This lid closes a switch's spring mechanism and carries its turning hub.

Datum: hub axis at the side walls' rim; Z outward.
- Steel box, walls 1.5 mm, outside X −18 to 19, Y ±51. End walls rise to Z 2.5.
- Notches: side walls 12.2 wide at Y 0, 2.9 deep; end walls 6.2 wide at X −9, down to the rim.
- Catch slots, upper edge Z −10: side walls at Y ±14, 10.6 wide; end walls at X 7.5, 6.6 wide.
- Hub neck 16 mm. Two opposite 30° ears, radius 14.5, Z −3.1 to −0.1, span −95° to −65° in OFF. They turn 90° clockwise and must stop there under 10 N m. Show OFF at 180°, ON at 90°.
- Two 5 mm pins at X 0, Y ±45.5 end at Z 1; each pushes away from the hub with 85 N. The lid must find them.
- A slide below reaches Z −3. Its 6 mm spring lies along X at Y −35, from X 2 in OFF and X −3 in ON to the right wall, and reaches Z −1.5.
- Forward thrust peaks near 650 N.
- 20,000 a year, no screws.

Bearing, stops, pin sockets and catches in one piece call for a moulding. PA6-GF30 V0 is stiff, and bends enough to snap.

The plate is 2.5 mm thick. Tenons in the wall notches carry the hub's side loads, so the six catches only hold the lid on. The four side catches take the thrust: 650 N on about 4 × 10 × 0.7 mm is 23 MPa. Snapping in strains an arm 1.3 mm thick by 1.5 × 1.3 × 0.7 / 10.1² = 1.3%.

Two stops, each 59.8° wide, leave the ears 90.2° of travel. At 10 N m each takes 440 N on 6.3 × 2.6 mm, or 27 MPa. They are cored to keep their walls even.

A collar lengthens the hub's bearing to 6.5 mm, and raised ticks beside it mark OFF and ON. The pin sockets open in cones 6.9 mm wide, which find both pins as the lid goes down. Ribs end at Z −2.7, 0.3 mm above the slide; the right-hand one has a 7 mm gap for the spring.

The model, in CadQuery:

```python
"""Case front. Its tenons pass the hub's side loads to the walls; its catches hold it on against the thrust.

X and Y are the brief's, but Z is counted from 65.5 below the side walls' rim: the brief's Z 0 is RIM here.
"""

from math import cos, radians, sin
import cadquery as cq

DRAFT, SHUT_OFF = 0.5, 3  # degrees on walls, and on edges where a mould's halves shut on each other
FOOT_T = 2.5
THROW = 50
TRAVEL = 90
KICK = 22  # degrees; with JAW_AT and THROW it gives the place of the hub's ears in OFF
SHAFT_X = -19
CASE_W = 37
CASE_Y = 51
CASE_D = 68
CASE_T = 1.5
FRONT_T = 2.5
LEFT = -CASE_W - SHAFT_X
RIGHT = -SHAFT_X
RIM = CASE_D - FRONT_T
SNAP_X = 7.5
SNAP_ROOT = 7
SNAP_Z = 55.5
SIDE_SNAP_Y, SIDE_SNAP_W = 14, 10  # catches beside the hub
SIDE_TENON_W, END_TENON_X, END_TENON_W, RIB_Z = 12, -9, 6, 62.8  # the front's tenons lie in notches of the walls
HUB_R = 8
BOSS_TOP = 72
JAW_AT = -37
JAW_R = (9, 12.8, 16)
EAR_AT = JAW_AT - (THROW - KICK)
EAR_W = 30
PIN_D = 5
SEAT_Y = 45.5
SEAT_PIN_L = 64
SLIDER_Z = 59.5
SLIDER_T = 3
SLIDER_SPRING_AT = (2, -35, SLIDER_Z + SLIDER_T / 2)


def at(z):
    return cq.Workplane("XY", origin=(0, 0, z))


def polar(r, angle):
    return r * cos(radians(angle)), r * sin(radians(angle))


def span(x0, x1, y0, y1, start=RIM, end=RIB_Z):
    return at(start).center((x0 + x1) / 2, (y0 + y1) / 2).rect(abs(x1 - x0), abs(y1 - y0)).extrude(end - start)


def dog(start, sweep, inner, outer):
    """One of the hub's stops: a piece of a ring, from the angle start on."""
    mid, end = start + sweep / 2, start + sweep
    return (
        at(RIM)
        .moveTo(*polar(inner, start))
        .lineTo(*polar(outer, start))
        .threePointArc(polar(outer, mid), polar(outer, end))
        .lineTo(*polar(inner, end))
        .threePointArc(polar(inner, mid), polar(inner, start))
        .close()
        .extrude(RIB_Z - RIM)
    )


def snap_arms(x, y, root, catch, width, t, barb, taper=DRAFT):
    """Two arms that hang from height root at y and -y; their barbs catch at height catch."""
    corners = [(y - t, root), (y, root), (y + 0.08, catch), (y + barb, catch), (y + barb, catch - 0.4), (y - 0.3, catch - 2.2), (y - t + 0.3, catch - 2.2)]
    arms = (
        cq.Workplane("YZ", origin=(x, 0, 0))
        .polyline(corners)
        .close()
        .extrude(width, both=True)
        .mirror("XZ", union=True)
    )
    return arms.intersect(at(root).center(x, 0).rect(width, 4 * y).extrude(catch - 3 - root, taper=taper))


y, middle = CASE_Y - CASE_T - 0.15, (LEFT + RIGHT) / 2
front = span(LEFT, RIGHT, -y, y, RIM, CASE_D).union(
    span(END_TENON_X - END_TENON_W / 2, END_TENON_X + END_TENON_W / 2, -CASE_Y, CASE_Y, RIM, CASE_D)
)

# ribs inside the walls and over the slider, side tenons, bosses for the seat pins, and the hub's stops
ribs = span(LEFT + CASE_T + 0.1, LEFT + CASE_T + 1.6, -y, y).union(
    span(RIGHT - CASE_T - 0.1, RIGHT - CASE_T - 1.6, -y, y)
)
ribs = ribs.cut(at(RIM).rarray(1, 2 * SIDE_SNAP_Y, 1, 2).rect(2 * CASE_W, SIDE_SNAP_W + 3).extrude(RIB_Z - RIM))
ribs = ribs.cut(span(0, RIGHT, SLIDER_SPRING_AT[1] - 3.5, SLIDER_SPRING_AT[1] + 3.5))
ribs = ribs.union(span(LEFT + CASE_T + 1, RIGHT - CASE_T - 1, -26, -27.5))
for x, s in ((LEFT, 1), (RIGHT, -1)):
    ribs = ribs.union(span(x, x + s * (CASE_T + 1), -SIDE_TENON_W / 2, SIDE_TENON_W / 2))
    ribs = ribs.union(span(-5, 5, s * (SEAT_Y - 5), s * y))
for turn in (0, 180):
    ribs = ribs.union(dog(EAR_AT + 0.1 + turn, 180 - TRAVEL - EAR_W - 0.2, HUB_R + 0.2, JAW_R[2] - 1.5))
pockets = (
    at(RIM)
    .polarArray(JAW_R[2] - 4.6, EAR_AT + (180 - TRAVEL - EAR_W) / 2, 360, 2)
    .rect(2.6, 6)
    .extrude(RIB_Z - RIM)
    .edges("|Z")
    .fillet(1)
)
front = front.union(ribs.cut(pockets))

# bearing, with ticks for OFF and ON
front = front.union(at(CASE_D).circle(HUB_R + 2.2).extrude(BOSS_TOP - CASE_D, taper=1))
front = front.union(at(CASE_D).polarArray(HUB_R + 4.5, 180 - TRAVEL, TRAVEL, 2).rect(5.5, 1.2).extrude(0.6))
front = front.cut(at(RIM).circle(HUB_R + 0.15).extrude(BOSS_TOP - RIM, taper=DRAFT))

# coned mouths find the seat pins
pin_r, pin_depth = PIN_D / 2 + 0.05, FOOT_T + SEAT_PIN_L + 0.1 - RIB_Z
for s in (1, -1):
    front = front.cut(
        cq.Workplane("XZ", origin=(0, s * SEAT_Y, RIB_Z))
        .polyline([(0, 0), (PIN_D / 2 + 0.95, 0), (pin_r, 1.1), (pin_r, pin_depth), (0, pin_depth)])
        .close()
        .revolve(360, (0, 0), (0, 1))
    )

front = front.union(snap_arms(SNAP_X, y, RIM, SNAP_Z - 0.1, SNAP_ROOT, 1.3, 0.85, SHUT_OFF))
for s in (1, -1):  # these take the forward thrust
    arms = snap_arms(s * SIDE_SNAP_Y, CASE_W / 2 - CASE_T - 0.15, RIM, SNAP_Z - 0.1, SIDE_SNAP_W, 1.3, 0.85)
    front = front.union(arms.rotate((0, 0, 0), (0, 0, 1), 90).translate((middle, 0, 0)))

result = front
```
